- Holds down and guards the rim of a breathing membrane on top of a floating drone.
- Datum: floor of the round recess in the hatch. The recess is 29.9 mm across there, 1.0 mm deep, and its wall flares outward at 28°.
- Membrane: 24 mm across, 0.2 mm thick, self-adhesive rim, lying on the floor in the middle. Its inner 20 mm must stay open to the air.
- The hatch is ABS.
- Sun, salt water and fingers; no load beyond that.
- 6,000 a year.

The job is a flat ring that clamps the film's rim and leaves its middle free. I mould it in ABS, the same as the hatch, so that one adhesive suits both faces.

The ring is 1.2 mm thick and stands 0.2 mm proud of the recess. Its foot is 29.8 mm across and its edge flares at 28 degrees with the recess, so it centres itself as it goes down and leaves only a thin line round it.

Underneath, a rebate 24.2 mm across and 0.2 mm deep takes the membrane. The film is held all round its rim, and the flat outside it, 2.8 mm wide, still reaches the hatch for the bond. Without the rebate the ring would stand on the film and the glue would have to fill the gap.

The bore is 20 mm, the full open face, with a 0.3 mm chamfer on top. The plastic enters across the bore, fills the thin ring evenly, and is drilled out.

CAD program (CadQuery, mm):

```python
"""Vent cover."""

import math
import cadquery as cq

VENT_TILT = 25
VENT_D = 31
VENT_BORE = 20
VENT_T = 1.2
VENT_CHAMFER = 0.3
MEMBRANE_D, MEMBRANE_T = 24, 0.2

VENT_FLARE = VENT_TILT + 3

flare = VENT_T * math.tan(math.radians(VENT_FLARE))
foot = (VENT_D - 1.2) / 2

# (radius, z) corners, revolved about z
cover = (
    cq.Workplane("XZ")
    .polyline(
        [
            (MEMBRANE_D / 2 + 0.1, 0),
            (foot, 0),
            (foot + flare, VENT_T),
            (VENT_BORE / 2 + VENT_CHAMFER, VENT_T),
            (VENT_BORE / 2, VENT_T - VENT_CHAMFER),
            (VENT_BORE / 2, MEMBRANE_T),
            (MEMBRANE_D / 2 + 0.1, MEMBRANE_T),
        ]
    )
    .close()
    .revolve(360, (0, 0, 0), (0, 1, 0))
)

result = cover
```
